This cover closes the back of a servo motor over its encoder and comes off when the encoder is exchanged. From the joint plane forward, the motor offers an 86 mm bore 8 mm deep, with M4 threads at (±24.5, ±44) from the axis. Its joint face has a notch at two opposite corners, 8 mm wide and 1.5 mm deep, where a lever lifts the cover off. The encoder is 50 mm across and stands 4.3 mm behind that plane; the cover may reach 12 mm behind it. Its outline should follow the motor's: a 101 mm barrel with four lands 62 mm wide, 100 mm across flats. It carries no working load, but has to keep out dust and water jets at about 96 °C. We build 3,000 motors a year, with one cover each.

With no load to carry, the cover can be thin, and 3,000 a year suits pressure die casting in A380. Only the spigot and the joint face need turning.

The end wall is 3 mm thick and its inner face lies 5.5 mm behind the joint, which leaves 1.2 mm to the encoder. That makes the cover 8.5 mm thick outside. The spigot is 7 mm long and 0.02 mm under the bore. Its groove is 1.5 mm deep, so a 2 mm O-ring is squeezed by a quarter and seals on the bore, whatever the screws do.

The rim would be a thick lump round the spigot. Four arc-shaped grooves, open to the joint face, and cored screw holes thin it so that it cools evenly. The M4 heads sink 4.5 mm and sit on 4 mm of metal, just below the surface. The outer sides have 1.5° of draft.

CAD program (build123d, mm):

```python
"""Rear cover."""

from functools import cache
from build123d import *

FRAME = 100
LAND_W, LAND_CHAMFER, BARREL_D, EDGE_R = 62, 2.5, 101, 0.6
COVER_T = 8.5
COVER_CHAMFER = 1
DRAFT = 1.5
STOCK = 0.5
LEAD_IN = 0.5  # chamfer at each seat
PAST = FRAME * 0.72  # a radius beyond the frame's corners
THREADS = {3: (0.5, 2.5, 3.4), 4: (0.7, 3.3, 4.5), 5: (0.8, 4.2, 5.5), 6: (1, 5, 6.6)}
SPIGOT_D = 86
SPIGOT_L = 7
SPIGOT_PLAY = 0.02
SPIGOT_WALL = 4.5
GROOVE_W = 2.8
GROOVE_DEPTH = 1.5
GROOVE_AT = 3.4
SHIELD_SCREW_AT = [(x, y) for x in (-44, 44) for y in (-24.5, 24.5)]
COVER_SCREW_AT = [(y, x) for x, y in SHIELD_SCREW_AT]
COVER_SEAT = 4
COUNTERBORE = {4: 7.5, 5: 9}
COVER_WALL, COVER_GROOVES = 3, [(0, 104), (90, 40), (180, 104), (270, 40)]  # grooves: middle and span in degrees


def turned(contour):
    """A solid of revolution about z through the points (radius, z); a third number rounds that corner."""
    with BuildPart() as part:
        with BuildSketch(Plane.XZ) as section:
            Polygon(*[corner[:2] for corner in contour], align=None)
            for r, z, radius in [corner for corner in contour if len(corner) == 3]:
                fillet(section.vertices().sort_by_distance((r, z))[0], radius)
        revolve(axis=Axis.Z)
    return part.part


def ring(bore, outside, z0, z1):
    return turned([(bore / 2, z0), (outside / 2, z0), (outside / 2, z1), (bore / 2, z1)])


def bored(contour):
    """What a boring bar takes out inside the contour."""
    return turned([(0, contour[0][1]), *contour, (0, contour[-1][1])])


def faced(contour, way):
    """What a turning tool takes off outside the contour, at the end that looks along way."""
    beyond = contour[0][1] + way * 5
    return turned([(contour[0][0], beyond), *contour, (contour[-1][0], beyond)])


def spigot_contour(d, face, way, start_r):
    """End face, lead-in, seat and joint face of a spigot that stands on z = face."""
    r, end = (d - SPIGOT_PLAY) / 2, face + way * SPIGOT_L
    return [(start_r, end), (r - LEAD_IN, end), (r, end - way * LEAD_IN), (r, face), (PAST, face)]


def spigot_groove(d, face, way):
    """Root diameter and the two flanks of the spigot's O-ring groove."""
    middle = face + way * GROOVE_AT
    return d - 2 * GROOVE_DEPTH, middle - GROOVE_W / 2, middle + GROOVE_W / 2


def spigot_cut(d, face, way, start_r):
    root, z0, z1 = spigot_groove(d, face, way)
    return faced(spigot_contour(d, face, way, start_r), way) + ring(root, d + 2, z0, z1)


@cache
def frame_outline(corner=EDGE_R):
    """Four lands on a barrel, with recesses at the corners between them, as on the motor."""
    with BuildSketch() as outline:
        Rectangle(FRAME, LAND_W)
        Rectangle(LAND_W, FRAME)
        chamfer([v for v in outline.vertices() if max(abs(v.X), abs(v.Y)) > LAND_W / 2 + 1], LAND_CHAMFER)
        Circle(BARREL_D / 2)
        Rectangle(FRAME, FRAME, mode=Mode.INTERSECT)
        if corner:
            fillet(outline.vertices(), corner)
    return outline.sketch


COVER_SPIGOT = (SPIGOT_D, 0, 1, SPIGOT_D / 2 - SPIGOT_WALL - 2)


@cache
def cover_casting():
    rim_r, room_r, front = SPIGOT_D / 2 + STOCK, SPIGOT_D / 2 - SPIGOT_WALL, SPIGOT_L + STOCK
    with BuildPart() as casting:
        with BuildSketch(Plane.XY.offset(STOCK)):
            add(frame_outline())
        extrude(amount=COVER_CHAMFER - COVER_T - STOCK, taper=DRAFT)
        extrude(casting.faces().sort_by(Axis.Z)[0], COVER_CHAMFER, taper=20)
        add(turned([(0, STOCK), (rim_r + 0.3, STOCK), (rim_r, front), (0, front)]))
        add(bored([(room_r + 0.7, front), (room_r, COVER_WALL - COVER_T, 1.5)]), mode=Mode.SUBTRACT)
        # A groove under each land and cored screw holes keep the rim thin
        with BuildPart(mode=Mode.SUBTRACT) as grooves:
            with BuildSketch(Plane.XY.offset(COVER_WALL - COVER_T)):
                for middle, span in COVER_GROOVES:
                    SlotArc(Edge.make_circle(rim_r + 2.2, start_angle=middle - span / 2, end_angle=middle + span / 2), 2)
            extrude(amount=COVER_T - COVER_WALL + STOCK, taper=-4.5)
            fillet(grooves.edges().group_by(Axis.Z)[0], 0.8)
        with Locations(*COVER_SCREW_AT):
            add(bored([(3.3, -COVER_T), (3, -COVER_SEAT - STOCK, 0.8), (1.9, -COVER_SEAT - STOCK), (1.5, STOCK)]), mode=Mode.SUBTRACT)
    return casting.part


with BuildPart() as cover:
    add(cover_casting())
    add(spigot_cut(*COVER_SPIGOT), mode=Mode.SUBTRACT)
    with Locations(*[Location((*at, -COVER_T), (180, 0, 0)) for at in COVER_SCREW_AT]):
        CounterBoreHole(THREADS[4][2] / 2, COUNTERBORE[4] / 2, COVER_T - COVER_SEAT)

result = cover.part
```
